A patch panel's port labels are handwritten cards, and this piece keeps each one clean and in place.
- The card is 132 x 8 mm and 0.2 mm thick. It lies in a flat recess of 132.5 x 8.5 mm.
- Measured from the recess's centre, a lip 3.5 mm wide overhangs each end, from x = 64.85 mm outward. A third, also 3.5 mm wide, overhangs the lower edge at the middle by 1.4 mm.
- The lips' undersides are 0.55 mm above the recess floor.
- At the middle of the recess's upper edge, a notch 8 mm wide reaches about 1 mm behind the card, so that a fingernail can lift card and window.
- The writing must be readable through it.
- An installer fits and removes it by hand, many times, without tools.
- Indoors, 0 to 50 °C. 90,000 a year.

Clear PET film, cut on a steel-rule die, is enough: the piece is flat, and its own spring can hold it. At 0.2 mm it lies on the card with 0.15 mm left under the lips.

It is 132 x 8 mm, so it has 0.25 mm of play all round and reaches 1.15 mm under each lip. To pass between the end lips, 129.7 mm apart, it has to shorten by 2.3 mm. Bowing it about 11 mm does that (√(3/8 x 132 x 2.3)). The bend radius is then some 200 mm and the surface strain 0.1/200 = 0.05%, so it springs flat again each time.

The corners are rounded to 0.8 mm.

The model, in FreeCAD:

```python
"""Label window."""

import FreeCAD as App
import Part
from FreeCAD import Vector

LABEL_L = 132
LABEL_H = 8
LABEL_R = 0.8
FILM = 0.2

window = Part.makeBox(LABEL_L, LABEL_H, FILM, Vector(-LABEL_L / 2, -LABEL_H / 2, 0))
upright = [
    e for e in window.Edges
    if abs(e.Vertexes[0].Z - e.Vertexes[1].Z) > FILM / 2
]
result = window.makeFillet(LABEL_R, upright)

Part.show(result)
```
